The last gear of an actuator's reduction is also the ball carrier of its overload clutch. It turns freely on a 20 mm sleeve.

Measure rearward from the clutch flange's face. Six 6 mm balls, on a 15 mm radius, rest in seats in that flange with their centres at 2.56 mm. When the clutch slips at 4.9 N m they rise to 3 mm. A 43 mm plate presses on them from behind, its face at 5.56 mm at rest, with 40 mm springs following it. The plate must never clamp the gear.

The driving pinion has 14 teeth, module 1.25, 20°, shift +0.4, at 42.65 mm centres. Its teeth are always present from -0.8 to 8.5 mm. The reduction is just under 4:1. Grease-lubricated, 10,000 a year.

With 54 teeth the gear fits the centres and gives 3.86:1; a shift of -0.4 balances the pinion's.

The teeth want width, but the balls want a thin carrier. So the rim is 8 mm wide, and a 46 mm recess in the rear leaves a 5.2 mm web. With 0.1 mm of running gap at the flange, the web ends at 5.3 mm, 0.26 mm short of the plate, so the springs press the balls and never the gear. The recess clears the plate by 1.5 mm all round. The ball centres stay inside the web both seated and raised.

Six 6.2 mm holes carry the balls, each pushing with 4.9/0.015/6 = 54 N. The metal between them and the 20.2 mm bore is 1.8 mm thick.

Pressing and sintering form teeth, recess and holes in one stroke of the die. Hardening then protects the hole walls and the flanks.

The part in FreeCAD (millimetres):

```python
"""Output gear. z runs rearward from its front face, which lies 0.1 mm behind the clutch flange's face."""

from math import acos, cos, pi, radians, sin, tan
import FreeCAD as App
import Part
from FreeCAD import Vector

OUTPUT = (1.25, 54, -0.4, 0.9)
PRESSURE_ANGLE = 20
THINNING = 0.05
KM_THREAD = 20
SLEEVE_D = KM_THREAD
BALL_D = 6
BALLS = 6
BALL_R = 15
OUTPUT_W = 8
OUTPUT_WEB = 5.2
RECESS_D = 46


def gear_outline(module, teeth, shift, addendum):
    """Involute teeth with round roots; one tooth points along +x."""
    alpha, pitch_r = radians(PRESSURE_ANGLE), module * teeth / 2
    base_r, tip_r, root_r = pitch_r * cos(alpha), pitch_r + module * (addendum + shift), pitch_r - module * (1.25 - shift)
    thickness = module * (pi / 2 + 2 * shift * tan(alpha)) - THINNING
    foot_r = max(base_r, root_r + 0.25 * module)

    def flank(r, angle, side):
        roll = acos(base_r / r)
        return polar(r, angle + side * (thickness / 2 / pitch_r + tan(alpha) - alpha - tan(roll) + roll))

    def polar(r, angle):
        return Vector(r * cos(angle), r * sin(angle), 0)

    radii, step = (foot_r, (foot_r + tip_r) / 2, tip_r), 2 * pi / teeth
    edges = []
    for angle in (i * step for i in range(teeth)):
        rise, fall = ([flank(r, angle, side) for r in radii] for side in (-1, 1))
        edges += [
            Part.Arc(rise[0], rise[1], rise[2]).toShape(),
            Part.Arc(rise[2], polar(tip_r, angle), fall[2]).toShape(),
            Part.Arc(fall[2], fall[1], fall[0]).toShape(),
            Part.Arc(fall[0], polar(root_r, angle + step / 2), flank(foot_r, angle + step, -1)).toShape(),
        ]
    return Part.Wire(edges)


gear = Part.Face(gear_outline(*OUTPUT)).extrude(Vector(0, 0, OUTPUT_W))
gear = gear.cut(Part.makeCylinder(RECESS_D / 2, OUTPUT_W - OUTPUT_WEB, Vector(0, 0, OUTPUT_WEB)))
gear = gear.cut(Part.makeCylinder((SLEEVE_D + 0.2) / 2, OUTPUT_W))
for i in range(BALLS):
    angle = 2 * pi * i / BALLS
    center = Vector(BALL_R * cos(angle), BALL_R * sin(angle), 0)
    gear = gear.cut(Part.makeCylinder((BALL_D + 0.2) / 2, OUTPUT_W, center))

result = gear
Part.show(result)
```
